The thumb chain of a hand exoskeleton starts with this link, from a motor-driven arm to a free hinge. Ten a year are needed. Origin on the motor's axis (y), x along the link; mm.

- Arm: a metal tang 10 wide and 4 thick, centred on the axis plane, ending at x = 31. The link may start at x = 18. M2 threads at x = 21.5 and 27.5 open toward −z.
- Hinge axis: x = 85, parallel to y. A tongue 5 thick and 10 high, centred on y = 0, turns there 105° toward −z and 25° back, and needs stops. Its heel face lies 75° above its centre line.
- Bearing 3 × 7 × 3, outer face at y = −7.
- Loose cheek on y = 3, its back end at x = 70: 2 mm dowels at (76, ±4), 1.6 screw at (73, 0). Sensor cover on y = −7: the same dowels, 1.6 screws at (73, ±4).
- A gauge lead is tied down on the +y side at x = 23, with a 2.5 mm tie. A ribbon 3.8 × 0.6 runs along the −z side.
- Load: 0.48 Nm at the motor, 5.6 N at the hinge.

Both ends are set by what they join, and the line between them is straight, so one ABS print does it without a joint. Printed on its cheek, its layers run along the link. The bearing's seat is bored afterwards, and the dowel holes are reamed from it, because cheek and cover line up on them.

The root is 13 × 9 mm round a socket for the tang, and tapers to 10 × 9 mm at the hinge. At the tang's end the bending is 5.6 N × 54 mm = 0.3 Nm, about 2 MPa in that hollow section, so fit rather than strength sets the size. The tang lies on 2 mm of plastic, and its two screws bear on washers in one shared slot below.

At the hinge, a solid web between the cheeks is cut to the tongue's sweep and forms both stops. A small bridged lug on the side takes the cable tie. A hook underneath lets a finished ribbon slide in from the side.

Two faces stand back by 0.3 mm, because other features place what they would touch. The socket runs on to x = 31.3: the screws can shift by only 0.1 mm, so with a floor at x = 31, a socket printed any shallower than that allows would keep them from their threads. Beyond y = 3 the shank ends at x = 69.7: at x = 70 it would touch the back of the loose cheek, and the least excess would keep the cheek off its dowels.

The part in FreeCAD (millimetres):

```python
"""Thumb link."""

import math

import FreeCAD as App
import Part
from FreeCAD import Vector

X, Y, Z = Vector(1, 0, 0), Vector(0, 1, 0), Vector(0, 0, 1)
PLAY = 0.3  # between printed faces that pass each other
SLIP = 0.15  # a side, in printed sockets
LEAD = 0.3  # lead-in chamfers
THUMB_LEG = 85
HINGE_RANGE = (-25, 105)
BEARING_OUTER, BEARING_WIDTH = 7, 3  # 683
BEARING_SEAT = BEARING_OUTER - 0.02  # a light press fit in plastic
DOWEL_D = 2
DOWEL_LEAD = 0.2
PIN_PRESS = 0.03  # interference of a pressed pin
SMALL_PILOT = 1.25
FORMING_L = 6.5
M2_CLEAR = 2.2
M2_WASHER_OUTER = 5
WASHER_PLAY = 0.4
BEAM_W = 10
TANG_T, TANG_END, TANG_SCREWS, TANG_SEAT = 4, 31, (21.5, 27.5), 4
TIE_LUG_X, TIE_LUG_L, TIE_LUG_W, TIE_LUG_H = 23, 6, 3, 2.6  # anchors the gauges' lead on the link
SLEEVE_R = 1.5
ROOT_START = 18
ROOT_END = 45
THUMB_ROOT_W, THUMB_SHANK_W, THUMB_SHANK_H = 13, 10, 9
HINGE_W, HINGE_H, HINGE_NOSE, HINGE_BACK, HINGE_R = 14, 14, 6.5, 15, 2.5
TONGUE_H = 10
CHEEK_IN = 3
HEEL_ANGLE = 75  # the radial face on the tongue that stops extension
BEARING_LIP_D = 5.6
CHEEK_SCREW_X = -12
CHEEK_DOWELS = [(-9, -4), (-9, 4)]
COVER_SCREWS = [(-12, -4), (-12, 4)]
CLIP_L, CLIP_W, CLIP_H = 4, 11, 2.4
CLIP_SLOT_W = 5.4
HOOK_GAP = 1.1
HOOK_BEAD = 0.3
THUMB_CLIP = 64
TIE_W = 2.5
TIE_T = 1


def polar(radius, angle):
    """A point in the XZ plane."""
    return Vector(radius * math.cos(math.radians(angle)), 0, radius * math.sin(math.radians(angle)))


def both(size):
    return (-size / 2, size / 2)


def block(xs, ys, zs):
    """A box between two values of each coordinate."""
    sizes = [abs(b - a) for a, b in (xs, ys, zs)]
    return Part.makeBox(*sizes, Vector(min(xs), min(ys), min(zs)))


def bore(shape, at, way, d, depth, lead=0):
    """A hole from a face along way, with a lead-in at its mouth if asked."""
    at = Vector(*at)
    shape = shape.cut(Part.makeCylinder(d / 2, depth, at, way))
    if lead:
        shape = shape.cut(Part.makeCone(d / 2 + lead, d / 2, lead, at, way))
    return shape


def section(x, width, height, radius, z=0):
    """A rounded section across a link."""
    def at(y, up):
        return Vector(x, y, z + up)

    a, b = width / 2, height / 2
    c, d = a - radius, b - radius
    m = radius * math.sin(math.radians(45))
    outline = [
        Part.LineSegment(at(-c, -b), at(c, -b)),
        Part.Arc(at(c, -b), at(c + m, -d - m), at(a, -d)),
        Part.LineSegment(at(a, -d), at(a, d)),
        Part.Arc(at(a, d), at(c + m, d + m), at(c, b)),
        Part.LineSegment(at(c, b), at(-c, b)),
        Part.Arc(at(-c, b), at(-c - m, d + m), at(-a, d)),
        Part.LineSegment(at(-a, d), at(-a, -d)),
        Part.Arc(at(-a, -d), at(-c - m, -d - m), at(-c, -b)),
    ]
    return Part.Wire([curve.toShape() for curve in outline])


def socket(shape, mouth, depth, width, height, radius, z=0):
    """A rounded pocket along x with a lead-in."""
    pocket = Part.Face(section(mouth, width, height, radius, z)).extrude(X * depth)
    lead_in = Part.makeLoft([section(mouth, width + 2 * LEAD, height + 2 * LEAD, radius + LEAD, z),
                             section(mouth + LEAD, width, height, radius, z)], True)
    return shape.cut(pocket).cut(lead_in)


def between_cheeks(wire):
    """A profile in the XZ plane, extruded over the tongue's room."""
    return Part.Face(wire).translated(Y * -CHEEK_IN).extrude(Y * (2 * CHEEK_IN))


def swing_room(width, first, last):
    """What an arm with a round end sweeps between two angles. Its straight edge at the first angle stops flexion; the tongue's heel stops extension."""
    half, reach = width / 2, 4 * width
    start, end = polar(half, first - 90), polar(half, last + 90)
    sweep = Part.makePolygon([start, start + polar(reach, first), polar(reach, (first + last) / 2),
                              end + polar(reach, last), end, start])
    pivot = Part.makeCylinder(half + PLAY, 2 * CHEEK_IN, Y * -CHEEK_IN, Y)
    return between_cheeks(sweep).fuse(pivot)


def sector(inner, outer, middle, half_angle):
    first, last = middle - half_angle, middle + half_angle
    ring = [
        Part.Arc(polar(inner, first), polar(inner, middle), polar(inner, last)),
        Part.LineSegment(polar(inner, last), polar(outer, last)),
        Part.Arc(polar(outer, last), polar(outer, middle), polar(outer, first)),
        Part.LineSegment(polar(outer, first), polar(inner, first)),
    ]
    return between_cheeks(Part.Wire([curve.toShape() for curve in ring]))


def ribbon_hook(x, z, side):
    """The clip under a link that is printed on its side: a ribbon slides in from that side of y, past a bead."""
    half, tip = CLIP_SLOT_W / 2, CLIP_SLOT_W / 2 + 0.5
    hook = [(-CLIP_W / 2, -SLEEVE_R), (-CLIP_W / 2, 0), (CLIP_H - CLIP_W / 2, CLIP_H), (tip, CLIP_H), (tip, HOOK_GAP), (half, HOOK_GAP - HOOK_BEAD), (half - 0.5, HOOK_GAP),
            (-half, HOOK_GAP), (-half, -SLEEVE_R)]
    points = [Vector(x - CLIP_L / 2, side * y, z - down) for y, down in hook]
    return Part.Face(Part.makePolygon(points + points[:1])).extrude(X * CLIP_L)


def washer_seat(height):
    first, last = TANG_SCREWS
    r = (M2_WASHER_OUTER + WASHER_PLAY) / 2
    z = -TANG_SEAT
    seat = [
        Part.LineSegment(Vector(first, -r, z), Vector(last, -r, z)),
        Part.Arc(Vector(last, -r, z), Vector(last + r, 0, z), Vector(last, r, z)),
        Part.LineSegment(Vector(last, r, z), Vector(first, r, z)),
        Part.Arc(Vector(first, r, z), Vector(first - r, 0, z), Vector(first, -r, z)),
    ]
    return Part.Face(Part.Wire([curve.toShape() for curve in seat])).extrude(Z * -height)


def root_socket(width, height, side):
    """The sleeve that takes the arm's tang. On one side of y a lug takes the tie of the gauges' lead."""
    root = Part.Face(section(ROOT_START, width, height, SLEEVE_R)).extrude(X * (ROOT_END - ROOT_START))
    root = socket(root, ROOT_START, TANG_END + PLAY - ROOT_START, BEAM_W + 2 * SLIP, TANG_T + 2 * SLIP, SLIP, SLIP)  # the screws place the tang, not the floor
    for x in TANG_SCREWS:
        root = bore(root, (x, 0, -height / 2), Z, M2_CLEAR, (height + TANG_T) / 2 + 0.8)
    root = root.cut(washer_seat(height))
    lug = block([TIE_LUG_X + v for v in both(TIE_LUG_L)], (side * width / 2, side * (width / 2 + TIE_LUG_H)), both(TIE_LUG_W))
    tie = block([TIE_LUG_X + v for v in both(TIE_W + 2 * SLIP)], (side * width / 2, side * (width / 2 + TIE_T + PLAY)), both(TIE_LUG_W))
    return root.fuse(lug.cut(tie))


def cheek_bearing(shape, way, depth):
    at = (0, way * HINGE_W / 2, 0)
    shape = bore(shape, at, Y * -way, BEARING_LIP_D, HINGE_W / 2 - CHEEK_IN)
    return bore(shape, at, Y * -way, BEARING_SEAT, depth, LEAD)


def hinge_head():
    """The fixed cheek of the hinge, and the web whose faces stop the tongue."""
    head = block((-HINGE_BACK, HINGE_NOSE), (-HINGE_W / 2, CHEEK_IN), both(HINGE_H))
    head = head.makeFillet(HINGE_R, [e for e in head.Edges if e.BoundBox.YLength > HINGE_W / 2])
    head = head.cut(swing_room(TONGUE_H, -HINGE_RANGE[1], -HINGE_RANGE[0]))
    head = head.cut(sector(TONGUE_H / 2, HINGE_H, 0, HEEL_ANGLE - HINGE_RANGE[0]))
    head = cheek_bearing(head, -1, BEARING_WIDTH)
    for x, z in CHEEK_DOWELS:
        head = bore(head, (x, CHEEK_IN, z), -Y, DOWEL_D - PIN_PRESS, CHEEK_IN + HINGE_W / 2, DOWEL_LEAD)
    head = bore(head, (CHEEK_SCREW_X, CHEEK_IN, 0), -Y, SMALL_PILOT, FORMING_L - 1.5)
    for x, z in COVER_SCREWS:
        head = bore(head, (x, -HINGE_W / 2, z), Y, SMALL_PILOT, FORMING_L - 1)
    return head


link = root_socket(THUMB_ROOT_W, THUMB_SHANK_H, 1)
shank = Part.makeLoft([section(ROOT_END, THUMB_ROOT_W, THUMB_SHANK_H, SLEEVE_R),
                       section(THUMB_LEG - HINGE_BACK, THUMB_SHANK_W, THUMB_SHANK_H, SLEEVE_R)], True)
shank = shank.cut(block((THUMB_LEG - HINGE_BACK - PLAY, THUMB_LEG), (CHEEK_IN, HINGE_W / 2), both(HINGE_H)))  # keeps the shank off the loose cheek's back
link = link.fuse(shank)
link = link.fuse(hinge_head().translated(X * THUMB_LEG))
link = link.fuse(ribbon_hook(THUMB_CLIP, -THUMB_SHANK_H / 2, 1))

result = link.removeSplitter()
Part.show(result)
```
